A robot vacuum is turned over for cleaning and carried about, and its battery must not rattle in its well. The pack weighs 0.4 kg and measures 135 × 38 mm from above, with its long edges rounded by 6 mm. It rests on ribs below, and 1 mm stays free between its top and the well's flat roof. From the middle of the pack's top, its socket takes up 51 to 65 mm along the length and must stay free. The pack gets warm in use and is changed once or twice in the robot's life. 200,000 a year.

The 1 mm gap takes up the moulding tolerances of well and cover, so the filler has to give. Foam does that without loading the cells, and a plain rectangle is one stroke of a steel-rule die.

At 1.5 mm thick, the pad is squeezed by a third when the cover closes. That leaves it pressing even if the gap comes out a few tenths larger.

It is 30 mm wide and 90 mm long, stuck to the pack's top. Its end at 45 mm leaves 6 mm to the socket. When the robot lies on its back the pack's 3.9 N spread over 2,700 mm² is 1.5 kPa, little for the foam. The corners are rounded by 2 mm.

The model, in CadQuery:

```python
"""Battery pad."""

import cadquery as cq

result = cq.Workplane("XY").rect(30, 90).extrude(1.5).edges("|Z").fillet(2)
```
